An instrument header, a shallow box open at the back, hangs on the front wall of a cabinet. Four small brackets hold it: two under its top flange and, upside down, two above its bottom flange.
- Each bracket sits on the wall's face and against the inside of a header flange.
- An M4 screw comes through the flange 18 mm out from the wall. It is driven from outside, where nobody can reach a loose nut.
- The header's front sheet is 34.4 mm from the wall. Along the wall, 37 mm is free, measured from the flange.
- The header weighs 8 kg with its instruments, and the upper pair may carry all of it: 40 N each. A 250 N pull at the top of the cabinet adds 125 N each, straight away from the wall.
- The header comes off for servicing.
- Indoors, dry; 600 brackets a year, no press tools.

One fold does the job: a 25 mm leg to weld to the wall and a 28 mm tab for the header's flange to lie on. The tab ends 6.4 mm short of the header's front sheet. Both are 40 mm wide, laser-cut from 1.5 mm 304 and tumbled.

An M4 thread cut in 1.5 mm sheet would have only two turns. The tab therefore has a 5.4 mm hole for a self-clinching nut, which stays in place when the header comes off. The hole is 18 mm from the wall, in line with the screw, and well clear of the bend.

The worst load bends the leg away from the wall. The section modulus of the strip is 40 × 1.5² / 6 = 15 mm³. If the leg is welded within 12 mm of the tab, pull and weight together give (125 × 12 + 40 × 18) / 15 = 148 MPa, against about 205 MPa yield. The welds must therefore be kept near the fold.

CAD program (build123d, mm):

```python
"""Header bracket, the way up that it has under the top flange.

The origin is on the screw's axis, in the tab's upper face; the wall's face is at x = -18.
"""

from build123d import *

T_RACK = 1.5
BEND_R = 1.5
FLANGE = 25
CLINCH_D = 5.4
SCREW_Y = -18


def folded(points, length, t, radius=BEND_R):
    """Sheet folded along y; points are (x, z) on its outer face, with the metal to their right."""
    with BuildPart() as part:
        with BuildSketch(Plane.XZ):
            with BuildLine():
                way = [(Vector(b) - Vector(a)).normalized().rotate(Axis.Z, -90) * t / 2 for a, b in zip(points, points[1:])]
                middle = [Vector(p) + sum(way[max(i - 1, 0):i + 1], Vector()) for i, p in enumerate(points)]
                FilletPolyline(*middle, radius=radius + t / 2)
            trace(line_width=t)
        extrude(amount=length / 2, both=True)
    return part.part


with BuildPart() as part:
    add(folded([(SCREW_Y, -FLANGE), (SCREW_Y, 0), (10, 0)], 40, T_RACK))
    Hole(CLINCH_D / 2)

result = part.part
```
